Please design the left wall of the cab on a wooden toy fire truck. It stands flat against the chassis flank and carries the roof. Two 6 mm dowels stand 6 mm out of the flank, 42 mm apart on a level line. Take the rear one as datum, x forward and z up.

The roof's flat underside is at z 53, from x -19 to 52. A roof peg's tenon, 4.9 mm across, comes 10 mm down from there at x 15, 4.5 mm out from the flank. The deck ends at x -10, and the front wheel begins at x 59. The floor is at z -21, and rug edges are 6 mm high.

A child may lean on the roof with 100 N, all of it over this wall, or pull the peg upward with 90 N. The driver's place, a round scoop across the chassis with a radius of 37 mm about x 23, z 41, should be visible from the side, and the front should read as a windscreen. 150 a year, for indoor use.

A 9 mm acacia board is enough, routed to outline with its window in place. The 4.9 mm tenon sets the thickness: its 5 mm hole runs down the middle of the top edge and leaves 2 mm of wood on each face. That hole is drilled in a jig.

The wall is 60.5 x 60 mm. It stops 1 mm short of the deck and 7.5 mm short of the wheel, and its foot is 14 mm above the floor. The front slopes back 42 degrees over its top 21 mm as the windscreen.

A 32 mm round window shows the driver's place. The narrowest post beside it is 13 mm wide, so even if that post took all 100 N it would see 100 / (13 x 9) = 0.9 MPa. The tenon's glue sees 90 N / 154 mm² = 0.6 MPa.

The dowel holes are blind, 6.5 mm deep, so the outer face stays whole. Edges are rounded 1 mm.

The part in FreeCAD (millimetres):

```python
"""Cab side left.

Drawn flat: x runs forward and y up from the lower rear corner, which is 9 behind and 7 below the brief's rear dowel.
z runs toward the chassis from the board's middle plane. CAB_X and PEG_X count from the truck's rear axle.
"""

import math

import FreeCAD as App
import Part
from FreeCAD import Vector

GLUE_GAP = 0.1
GLUE_ROOM = 0.5                             # under the end of a dowel
JOINT_D = 6
JOINT_HOLE = JOINT_D + GLUE_GAP
JOINT_SHORT = 6                             # its end in a thin board
CORNER_R = 3
CAB_X = 75
CAB_L, CAB_H, CAB_T, CAB_EASE = 60.5, 60, 9, 1
SCREEN_H, SCREEN_ANGLE = 21, 42             # the sloped front, from upright
WINDOW_D, WINDOW_AT = 32, (29, 28)
CAB_JOINTS = [(9, 7), (51, 7)]
PEG_X = 99
TENON_HOLE, TENON_L = 5, 10                 # the peg dowels the roof to the cab side


def cab_side_outline(z):
    screen_l = SCREEN_H * math.tan(math.radians(SCREEN_ANGLE))
    return Part.makePolygon([
        Vector(0, 0, z),
        Vector(CAB_L, 0, z),
        Vector(CAB_L, CAB_H - SCREEN_H, z),
        Vector(CAB_L - screen_l, CAB_H, z),
        Vector(0, CAB_H, z),
        Vector(0, 0, z),
    ])


def make_cab_side_left():
    board = Part.Face(cab_side_outline(-CAB_T / 2)).extrude(Vector(0, 0, CAB_T))
    corners = [e for e in board.Edges
               if abs(e.CenterOfMass.z) < 0.01 and e.CenterOfMass.y < CAB_H - SCREEN_H + 1]
    board = board.makeFillet(CORNER_R, corners)

    window = Part.makeCylinder(WINDOW_D / 2, CAB_T + 2, Vector(*WINDOW_AT, -CAB_T / 2 - 1))
    board = board.cut(window)

    # the edges round both faces of the board
    rims = [e for e in board.Edges if abs(abs(e.CenterOfMass.z) - CAB_T / 2) < 0.01]
    board = board.makeFillet(CAB_EASE, rims)

    holes = [
        Part.makeCylinder(JOINT_HOLE / 2, JOINT_SHORT + GLUE_ROOM, Vector(x, y, CAB_T / 2), Vector(0, 0, -1))
        for x, y in CAB_JOINTS
    ]
    holes.append(Part.makeCylinder(TENON_HOLE / 2, TENON_L + GLUE_ROOM,
                                   Vector(PEG_X - CAB_X, CAB_H, 0), Vector(0, -1, 0)))
    return board.cut(holes)


result = make_cab_side_left()
Part.show(result)
```
